The last turning link of a robot arm: it joins the wrist joint's torque sensor to the tool flange and holds a hand-guiding button and a tool socket.

- Datum: the rear face, facing the wrist; z points to the tool.
- Sensor: 78 mm outside, its face at z = 10. Eight M3 screws on a 70 mm circle, from 22.5°; a 3 mm dowel at 45° on that circle, 4 mm proud.
- Inside 61 mm the sensor flexes and must stay free. Screw heads on its hub reach 39.5 mm across and 3 mm high.
- A lip seal, 78.6 to 84 mm across, is bonded to the rear face.
- Flange: 63 mm across, its back at z = 20.5. Four M4 screws on a 50 mm circle, from 22.5°; a 3 mm dowel at 90°, 4 mm proud.
- Button M10 x 0.75 and socket M8 x 0.5, each with 7 mm of thread under its collar; leads come from the middle.
- Flush with the 88 mm wrist, whose own zero mark stands at 180°.
- 36 N m peak, 3 kg tool. 80 a year.

Everything here is round about one axis, so I turn it from 6061 bar and anodise it. The outside is 88 mm and the length 27 mm.

A 78 mm bore takes the sensor, and a 63 mm recess at the other end takes the flange. Between them stands a web 8 mm thick with a 42 mm bore, which clears the hub's screw heads. A 61 mm relief, 2.5 mm deep, keeps the web off the sensor's flexing part.

The four flange screws thread into the web. At peak torque each must hold 36 / (4 x 0.025) = 360 N by friction, and the dowel backs them up.

Button and socket enter from the side at 180° and 225°, each midway between two sensor screws. A 4 mm hole leads from each through the web to the middle, so neither lead runs outside. A shallow dimple, 6 mm from the rear face, marks the joint's zero.

The model, in CadQuery:

```python
"""Tool ring. Its rear face, the brief's datum, lies at z = 73 here; +z points to the tool."""

import math
import cadquery as cq

FLANGE_OFF = 103.5
SEAM_GAP = 1
SEAM_6 = 72
WRIST_R = 44
TOOL_RING_END, FLANGE_T = 100, 10
ISO_D = 63
ISO_CIRCLE = 50
MARK_D, MARK_DEPTH, MARK_IN = 4, 0.3, 6
BUTTON_Z, FITTING_L, FITTING_HOLE = 89, 6, 9
BUTTON, SOCKET = (10, 0.75, 180), (8, 0.5, 225)  # diameter, pitch, turn
SENSOR_RIM = 4.5
SENSOR_N = 8
HUB_T = 4
PIN = 3
PIN_L = 10
PIN_PRESSED = 6
PIN_SLIP = 0.03
PIN_PROUD = PIN_L - PIN_PRESSED
OUT_Z = 19
SENSOR_D, SENSOR_T, SENSOR_PCD = 78, 8, 70
SENSOR_M, SENSOR_PITCH, SENSOR_THREAD = 3, 0.5, 7
SENSOR_BORE = SENSOR_PCD - 2 * SENSOR_RIM
EDGE = 0.4  # lead-in on turned edges
LIP = 20

TOOL_SEAT = SEAM_6 - LIP + OUT_Z + HUB_T + SENSOR_T
TOOL_RECESS = TOOL_SEAT + 2.5
TOP = SEAM_6 + SEAM_GAP
FLOOR = FLANGE_OFF - FLANGE_T


def turned(profile):
    """An (r, z) outline turned about the z axis."""
    return cq.Workplane("XZ").polyline(profile).close().revolve(360, (0, 0, 0), (0, 1, 0))


def threaded_hole(d, pitch, thread, depth, above=0):
    """A threaded hole down from z = 0, with the tap drill's run and point under the thread."""
    core = (d - pitch) / 2
    return turned([(0, -depth - 0.6 * core), (core, -depth), (core, -thread),
                   (d / 2, -thread), (d / 2, above), (0, above)])


collar = turned([
    (SENSOR_D / 2, TOP), (WRIST_R, TOP), (WRIST_R, TOOL_RING_END),
    (ISO_D / 2 + 0.02, TOOL_RING_END), (ISO_D / 2 + 0.02, FLOOR), (21, FLOOR),
    (21, TOOL_RECESS), (SENSOR_BORE / 2, TOOL_RECESS),
    (SENSOR_BORE / 2, TOOL_SEAT), (SENSOR_D / 2, TOOL_SEAT),
])
collar = collar.faces("<Z or >Z").edges("%CIRCLE").chamfer(EDGE)
# rims of the flange bore and of the sensor's seat
collar = (
    collar.edges("%CIRCLE")
    .filter(lambda e: e.radius() < 21.1
            or (abs(e.Center().z - TOOL_SEAT) < 0.01 and e.radius() < SENSOR_BORE / 2 + 0.1))
    .chamfer(EDGE)
)

# sensor screws and pin, from the seat towards the tool
tap = threaded_hole(SENSOR_M, SENSOR_PITCH, SENSOR_THREAD, SENSOR_THREAD + 3 * SENSOR_PITCH)
tap = tap.rotate((0, 0, 0), (1, 0, 0), 180).translate((SENSOR_PCD / 2, 0, TOOL_SEAT))
for k in range(SENSOR_N):
    collar = collar.cut(tap.rotate((0, 0, 0), (0, 0, 1), (k + 0.5) * 360 / SENSOR_N))

pin_xy = SENSOR_PCD / 2 * math.cos(math.radians(45))
collar = collar.cut(
    cq.Workplane("XY", origin=(pin_xy, pin_xy, TOOL_SEAT))
    .circle((PIN + PIN_SLIP) / 2)
    .extrude(PIN_PROUD + 1)
)

# flange screws and pin
flange = cq.Workplane("XY", origin=(0, 0, TOOL_RECESS))
collar = collar.cut(
    flange.polarArray(ISO_CIRCLE / 2, 22.5, 360, 4).circle(2).extrude(FLOOR - TOOL_RECESS)
)
collar = collar.cut(
    cq.Workplane("XY", origin=(0, ISO_CIRCLE / 2, TOOL_RECESS))
    .circle((PIN + PIN_SLIP) / 2)
    .extrude(FLOOR - TOOL_RECESS)
)

# zero mark: the dimple of a drill's point
r = MARK_D / 2
dimple = turned([(0, -MARK_DEPTH - 0.6 * r), (r, -MARK_DEPTH), (r, 2), (0, 2)])
collar = collar.cut(
    dimple.rotate((0, 0, 0), (0, 1, 0), -90).translate((-WRIST_R, 0, TOP + MARK_IN))
)

# button and socket, each with a wire hole through to the bore
for d, pitch, turn in (BUTTON, SOCKET):
    fitting = threaded_hole(d, pitch, FITTING_L + 2 * pitch, FITTING_HOLE, 2)
    wire_hole = cq.Workplane("XY").circle(2).extrude(-(WRIST_R - 20))
    for tool in (fitting, wire_hole):
        collar = collar.cut(
            tool.rotate((0, 0, 0), (0, 1, 0), 90)
            .translate((WRIST_R - 1, 0, BUTTON_Z))
            .rotate((0, 0, 0), (0, 0, 1), turn)
        )

result = collar
```
